Each corner of a wheeled laboratory stand rolls on a swivel caster with a threaded stem. This part passes the caster's load into the stand's bottom rail.
- The rail is 30 mm square steel tube, wall 1.5 mm, with corners of 1.5 mm radius. Its underside has a 20 mm hole, centred 55 mm from the rail's end.
- On the same centre the part holds an M10 countersunk rivet nut: body 13 mm, 90 degree head 14.8 mm across, set from below after painting.
- The caster carries up to 530 N, and its wheel trails 27 mm from the stem in any direction.
- It must not stand out beyond the rail's sides or end.
- 4,000 a year; indoor floors, wet mopping.

530 N at 27 mm of trail puts 14.3 Nm into the joint. The rail's 1.5 mm wall would buckle under that, so the nut needs thicker metal that is welded to the rail over some length.

I saw 70 mm pieces from 25 x 6 mm flat bar in S235, which welds well to the tube. The width leaves 2.5 mm of rail on each side for a weld bead that stays inside the rail's outline.

With the wheel trailing along the rail, each half of the plate takes about 7.15 Nm. Beside the countersink 10.2 mm of width is left, so the stress is 7,150 / (10.2 x 36 / 6) = 117 MPa, about half of yield.

The hole is 13.2 mm, which leaves room for the paint, and its 90 degree countersink lets the nut's head lie flush under the caster.

The model, in CadQuery:

```python
"""Caster plate, drawn upside down: the countersunk face at z = 0 looks down at the caster, and the face at z = -6 is welded to the rail."""

import cadquery as cq

RIVET_NUT = {5: 7.2, 8: 11.2, 10: 13.2}  # 0.2 over the nominal hole, for the powder coat; the nut swells to fill it
RIVET_NUT_HEAD = 0.8
CASTER_PLATE = (70, 25, 6)
CASTER_STEM = 10

piece = (
    cq.Workplane("XY", origin=(0, 0, -CASTER_PLATE[2]))
    .box(*CASTER_PLATE, centered=(True, True, False))
    .faces(">Z")
    .workplane()
    .cskHole(RIVET_NUT[CASTER_STEM], RIVET_NUT[CASTER_STEM] + 2 * RIVET_NUT_HEAD, 90)  # for the rivet nut of an M10 stem
)

result = piece
```
